A drone lands on two level tubes of 12 mm outside diameter, each with a soft foam sleeve, 24 mm across and 84 mm long, glued on near either end. The sleeve stops 5 mm short of the tube's end, where its edge is rounded down to 23 mm, and something has to keep it from working off when the aircraft slides forward on landing: each end carries 120 N, of which about 60 N may act along the tube. The foam, not this piece, should touch the ground, grass and grit are normal, and 800 pieces are needed a year.

A ring round the tube's last 5 mm backs the foam's end face. Its outside is 16 mm, which leaves it 4 mm above the ground when the 24 mm foam first touches. A 23 mm ring, level with the sleeve's edge, would back nearly the whole face but stand only 0.5 mm clear, and under load the foam gives by more than that: pressed in by 0.5 mm, it rests on a flat 6.9 mm wide and 84 mm long, where 120 N makes 0.21 MPa, far more than soft foam bears at so small a squeeze. Pressed in by 4 mm, to a third of its thickness, it rests on a flat 17.9 mm wide, where 120 N makes only 0.08 MPa. A sleeve pressed with 120 N must still be seen to give by less than 4 mm; if it gives more, the foam must be firmer. The ring backs only the inner 2 mm of the foam, and the sleeve's own glue, about 3170 mm² at 0.02 MPa, can take the 60 N.

The ring is bonded, since a screw hole would weaken a 12 mm tube at its end. The bore is 12.1 mm, which leaves a thin glue line, and a 0.4 mm chamfer at the mouth guides it on. About 175 mm² of glue takes the 60 N at 0.34 MPa.

Its outer rim has a 1 mm chamfer, so that it does not dig into turf.

It is turned from 6061 bar in a few cuts and anodised all over.

The part in CadQuery (millimetres):

```python
"""Skid cap."""

import cadquery as cq

SLEEVE_D = 24
SKID_D = 12
CAP_T = 5
CAP_CLEAR = 4  # the foam can give so far before the cap meets the ground

SKID_CAP_OUT = [(SLEEVE_D / 2 - CAP_CLEAR, 0), (SLEEVE_D / 2 - CAP_CLEAR, CAP_T - 1), (SLEEVE_D / 2 - CAP_CLEAR - 1, CAP_T)]
SKID_CAP_IN = [(SKID_D / 2 + 0.45, 0), (SKID_D / 2 + 0.05, 0.4), (SKID_D / 2 + 0.05, CAP_T)]

result = (
    cq.Workplane("XZ")
    .polyline(SKID_CAP_OUT + SKID_CAP_IN[::-1])
    .close()
    .revolve(360, (0, 0, 0), (0, 1, 0))
)
```
